This cover closes a rack air sensor, lets its warm air out and takes the knocks. We need 20,000 a year, from tools that open in a straight line, in a UL 94 V-0 material.

All sizes in mm from the centre of the case's underside; x right, y rear, z up.

- Base: 51 x 66 outline, rim at z 14.3; its lip stands 1.1 inside that, up to z 16, with a 6.3 gap at left centre. Screw wells end at z 21 at (±16.5, 0); 2.2 mm thread-forming screws rise through them to z 26.4.
- Two jacks, 14.8 wide, at x ±9.7, top z 24, faces at y -32.1.
- Five terminal screws, 5 apart, centred on y 24; block top z 18.3. A 3 mm blade reaches them from above.
- Lamp at (16, 23.5): 3 mm dome up to z 30.5, flange 3.8 across up to z 26.3.

Loads: 100 N down on the roof; 30 N rearward between the jacks at z 16, from a misaimed plug.

Straight-opening tools settle the openings. The jack windows run out to the rim, and the slots cut across the top edges: 28 at the sides, four at the rear. They are 1.7 mm wide at the top and taper to 1.1 mm at their feet. The part is injection-moulded V-0 ABS with 2 mm walls.

The post between the windows is the weak place. A plug at z 16 bends it 8.4 mm below the window's head: 30 x 8.4 = 252 N mm, about 95 MPa in the bare wall. A rib, 6 mm deep there, brings that to about 15 MPa.

Bosses 4.6 mm across take the screws. They stop 0.1 mm above the wells, so the lip seats first. A 5 mm deep rib between them stiffens the roof.

A shroud under the 23.8 x 4.8 mm opening guides the blade to within 0.5 mm of the block. The lamp's 3.4 mm hole is countersunk inside, to find the dome.

The part in CadQuery (millimetres):

```python
"""Upper shell."""

import math

import cadquery as cq

WIDTH, LENGTH, HEIGHT = 51, 66, 29
SEAM, REVEAL = 14.5, 0.4  # the shells' rims stand apart by a shadow line
UPPER_RIM = SEAM + REVEAL / 2
CORNER_R, TOP_R = 2.8, 5
UPPER_DRAFT = 5
CAVITY_DRAFT, DRAFT = 1.5, 0.5  # vents and screwdriver opening let go first, ribs and bosses keep the shell on its core
WALL = 2
LIP_TOP = 16
REBATE = 0.95
LIP_DRAFT = 2
GATE_PAD = 6  # on the left the upper shell keeps its full wall down to the rim, where it is fed
VENT_W, VENT_FIRST, VENT_PITCH, VENT_L = 1.7, 4.4, 3.35, 9
UPPER_VENTS, UPPER_VENT_X, UPPER_VENT_Z = 7, 17.5, 17.2
SHORT_VENTS, SHORT_VENT_X = 3, 19.2  # beside the lamp
REAR_VENTS, REAR_VENT_X, REAR_VENT_Y = 2, 14, 28
BOARD_TOP = 8.3
PILOT_D = 1.8
PILOT_L = 6
BOSS_D = 4.6
WELL_TOP = 21
BOSS_GAP = 0.1  # the lip seats first, and the screws draw it tight
BOSS_X = 16.5
CASE_SCREWS = [(-BOSS_X, 0), (BOSS_X, 0)]
RIB_T = 1.2
ROOT_R = 0.5
BEAM_H = 5  # a rib from boss to boss bears the roof
BRACE_L, BRACE_PLAY = 7, 0.25  # backs the posts between the jack windows
JACK_X, JACK_Y = 9.7, -32.1
JACK_H = 15.7
WINDOW_W = 15.6
HEAD_PLAY = 0.4
JACKS = [(-JACK_X, JACK_Y), (JACK_X, JACK_Y)]
ACCESS_Y, ACCESS_L, ACCESS_W, ACCESS_R, ACCESS_CHAMFER = 24, 23.8, 4.8, 1.6, 0.4
SHROUD_Z, SHROUD_STEP = 18.8, 0.1  # a shroud leads the blade down to the block
LAMP = (16, 23.5)
LAMP_HOLE = 3.4
FLANGE_D = 3.8


def drafted(plan, z0, z1, angle=DRAFT):
    """The plan at z0, extruded to z1 with draft: it narrows on the way."""
    return cq.Workplane("XY", origin=(0, 0, z0)).placeSketch(plan).extrude(z1 - z0, taper=angle)


def spread(height, angle=DRAFT):
    """How far a drafted wall leans out over the height."""
    return height * math.tan(math.radians(angle))


def circles(places, d):
    return cq.Sketch().push(places).circle(d / 2).reset()


def oblongs(places, w, length, r=0):
    plan = cq.Sketch().push(places).rect(w, length).reset()
    if r:
        plan = plan.vertices().fillet(r).reset()
    return plan


def outline(inset, rounded=True):
    """The case's plan at the seam."""
    return oblongs([(0, 0)], WIDTH - 2 * inset, LENGTH - 2 * inset, (CORNER_R - inset) * rounded)


def bank(count, first=VENT_FIRST):
    return [first + k * VENT_PITCH for k in range(count)]


def upper_form(inset=0):
    """The outside of the upper shell or, inset by the wall, the room in it."""
    return (
        drafted(outline(inset, rounded=False), UPPER_RIM, HEIGHT - inset, UPPER_DRAFT)
        .faces(">Z")
        .edges()
        .fillet(TOP_R - inset)
        .edges()
        .filter(lambda e: min(abs(e.Center().x), abs(e.Center().y)) > WIDTH / 4)
        .fillet(CORNER_R - inset)
    )


def gate_pad():
    """The pad widens from the rim up to the top of the lip."""
    width = GATE_PAD + 2 * spread(LIP_TOP - UPPER_RIM, LIP_DRAFT)
    return drafted(oblongs([(-WIDTH / 2, 0)], 3 * WALL, width), LIP_TOP, UPPER_RIM, LIP_DRAFT)


def rebate():
    return drafted(outline(REBATE), UPPER_RIM, LIP_TOP, LIP_DRAFT).cut(gate_pad())


def access(grow=0):
    return oblongs([(0, ACCESS_Y)], ACCESS_L + 2 * grow, ACCESS_W + 2 * grow, ACCESS_R + grow)


def upper_windows():
    return drafted(oblongs(JACKS, WINDOW_W, 3 * WALL), UPPER_RIM, BOARD_TOP + JACK_H + HEAD_PLAY)


def shroud():
    roof = HEIGHT - WALL
    room = access(SHROUD_STEP + spread(roof - SHROUD_Z))
    return drafted(access(SHROUD_STEP + RIB_T), roof, SHROUD_Z).cut(drafted(room, SHROUD_Z, roof))


side_vents = []
for k, y in enumerate(bank(UPPER_VENTS)):
    lamp_side = SHORT_VENT_X if k >= UPPER_VENTS - SHORT_VENTS else UPPER_VENT_X
    side_vents += [(UPPER_VENT_X + VENT_L / 2, -y), (lamp_side + VENT_L / 2, y)]
    side_vents += [(-UPPER_VENT_X - VENT_L / 2, -y), (-UPPER_VENT_X - VENT_L / 2, y)]
rear_vents = [(s * x, REAR_VENT_Y + VENT_L / 2) for x in bank(REAR_VENTS, REAR_VENT_X) for s in (-1, 1)]

shell = upper_form().cut(upper_form(WALL)).cut(rebate()).cut(upper_windows())

# bosses, rounded at their roots
shell = shell.union(drafted(circles(CASE_SCREWS, BOSS_D), HEIGHT - WALL, WELL_TOP + BOSS_GAP))
shell = shell.edges(
    cq.selectors.BoxSelector(
        (-BOSS_X - 1, -BOSS_D / 2, HEIGHT - WALL - 0.1),
        (BOSS_X + 1, BOSS_D / 2, HEIGHT - WALL + 0.1),
    )
).fillet(ROOT_R)

# brace and beam
shell = shell.union(
    drafted(oblongs([(0, WALL + (BRACE_L - LENGTH) / 2)], RIB_T, BRACE_L), HEIGHT - WALL, UPPER_RIM)
).union(drafted(oblongs([(0, 0)], 2 * BOSS_X, RIB_T), HEIGHT - WALL, HEIGHT - WALL - BEAM_H))
shell = shell.cut(  # the lip enters between wall and brace
    cq.Workplane("XY", origin=(0, WALL - LENGTH / 2, UPPER_RIM)).box(
        2 * RIB_T, 2 * BRACE_PLAY, LIP_TOP - UPPER_RIM, centered=(True, True, False)
    )
)

# shroud, vents and access
shell = (
    shell.union(shroud())
    .cut(drafted(oblongs(side_vents, VENT_L, VENT_W), HEIGHT, UPPER_VENT_Z, CAVITY_DRAFT))
    .cut(drafted(oblongs(rear_vents, VENT_W, VENT_L), HEIGHT, UPPER_VENT_Z, CAVITY_DRAFT))
    .cut(drafted(access(), HEIGHT, HEIGHT - WALL, CAVITY_DRAFT))
)
shell = shell.edges(
    cq.selectors.BoxSelector(
        (-ACCESS_L / 2 - 0.5, ACCESS_Y - ACCESS_W / 2 - 0.5, HEIGHT - 0.1),
        (ACCESS_L / 2 + 0.5, ACCESS_Y + ACCESS_W / 2 + 0.5, HEIGHT + 0.1),
    )
).chamfer(ACCESS_CHAMFER)

# a funnel finds the lamp
ceiling = cq.Plane(origin=(*LAMP, HEIGHT - WALL), xDir=(1, 0, 0), normal=(0, 0, -1))
shell = (
    shell.copyWorkplane(cq.Workplane(ceiling))
    .pushPoints([(0, 0)])
    .cskHole(LAMP_HOLE, FLANGE_D, 90, depth=WALL)
)

shell = shell.cut(
    cq.Workplane("XY", origin=(0, 0, WELL_TOP)).pushPoints(CASE_SCREWS).circle(PILOT_D / 2).extrude(PILOT_L)
)

result = shell
```
